A drone's wing tip, with a rotor on it, turns through 115 degrees about this shaft.

Datum: the inner end of the drive coupling's clamp ring; x outward.

- Coupling: bore 10.02 mm, 10 long, a slit clamp, open at its inner end for leads. A set screw with a 2 mm dog enters at x = 4.5.
- Two ball bearings, bore 10, at x = 10.1 to 15.1 and 89.1 to 94.1.
- The wing tip's ribs sit on the shaft from x = 96.1 to 98.0 and from 288.1 to 305.1. A 2 mm pin at x = 298.1 fixes the outer one.
- Seen from outside, the set screw stands a quarter turn to one side of that pin on the left wing and to the other on the right. One part must serve both.
- Two 3.1 mm leads and one of 1.4 run through the joint. Their plugs, up to 5 across, are drawn through it.
- Rotor thrust 12 N across the axis at x = 315; torque up to 2.5 N m.
- 200 a year, two per aircraft.

The leads have to pass through the joint, so the shaft is a tube. The bearings fix its outside at 10 mm. A 7.8 bore leaves a 1.1 mm wall. It passes one 5 mm plug but not the second, which has the first one's lead beside it and needs 5 + 3.1 = 8.1 mm; so the second is soldered on after its lead is through the shaft. When the wing tip comes off, the plugs follow the shaft out one by one through the 10 mm bores of coupling and bearings.

Bending is worst at the outer bearing: 12 N x 223.5 mm = 2.7 N m on a modulus of 62 mm³, or 43 MPa. Full torque adds 20 MPa of shear. Aluminium 7075-T6 carries that easily and weighs 26 g; steel of the same size would weigh 74 g far out on the wing.

The stock is tube in the size of 1/8 inch schedule 10 pipe, 10.3 x 7.8 mm, which already has the bore. It is sawn to 305.1 mm, centreless ground to 9.98, then chamfered 0.3 inside and out so that it enters the bearings and doesn't cut the leads.

The set screw's hole, 2.05 mm, goes through both walls: one side serves the left wing, the other the right. The pin's hole pierces one wall only, a quarter turn away. Anodising, 0.01 mm thick, finishes it and brings the outside to 9.99, a push fit in the bearings.

CAD program (build123d, mm):

```python
"""Tilt shaft. Its axis is z, which is the brief's x: outward from the same datum. The set screw enters along x, the pin along y."""

from build123d import *

TIP_X = 980
RIB_T = 2
FLANGE_T = 1
END_PLAY = 0.1
TONGUE_END = 1190
BEARING_PITCH = 77
SHAFT_D = 10
SHAFT_BORE = 7.8
SHAFT_LEAD = 0.3
SEAT_T = 5
SEAT_XS = (TIP_X - RIB_T - SEAT_T - BEARING_PITCH, TIP_X - RIB_T - SEAT_T)
COUPLING_HUB = 6
COUPLING_YOKE = 18
COUPLING_RING = 9
COUPLING_NOSE = 1
COUPLING_L = COUPLING_HUB + COUPLING_YOKE + COUPLING_RING + COUPLING_NOSE
COUPLING_X = SEAT_XS[0] - FLANGE_T - END_PLAY - COUPLING_L
SHAFT_X = COUPLING_X + COUPLING_HUB + COUPLING_YOKE
SET_SCREW_X = SHAFT_X + COUPLING_RING / 2
DOG_HOLE = 2.05
WIRE_D = 2
NACELLE_SCREW_X = 1183


def rod(d, start, way, length):
    return Solid.make_cylinder(d / 2, length, Plane(start, z_dir=way))


with BuildPart() as shaft:
    with BuildSketch():
        Circle(SHAFT_D / 2)
        Circle(SHAFT_BORE / 2, mode=Mode.SUBTRACT)
    extrude(amount=TONGUE_END - SHAFT_X)
    chamfer(shaft.edges().filter_by(GeomType.CIRCLE), SHAFT_LEAD)  # lead-in outside, no edge for the leads inside
    add(rod(DOG_HOLE, (-SHAFT_D, 0, SET_SCREW_X - SHAFT_X), (1, 0, 0), 2 * SHAFT_D), mode=Mode.SUBTRACT)  # one wall serves the left wing, one the right
    add(rod(WIRE_D, (0, 0, NACELLE_SCREW_X - SHAFT_X), (0, 1, 0), SHAFT_D), mode=Mode.SUBTRACT)

result = shaft.part
```
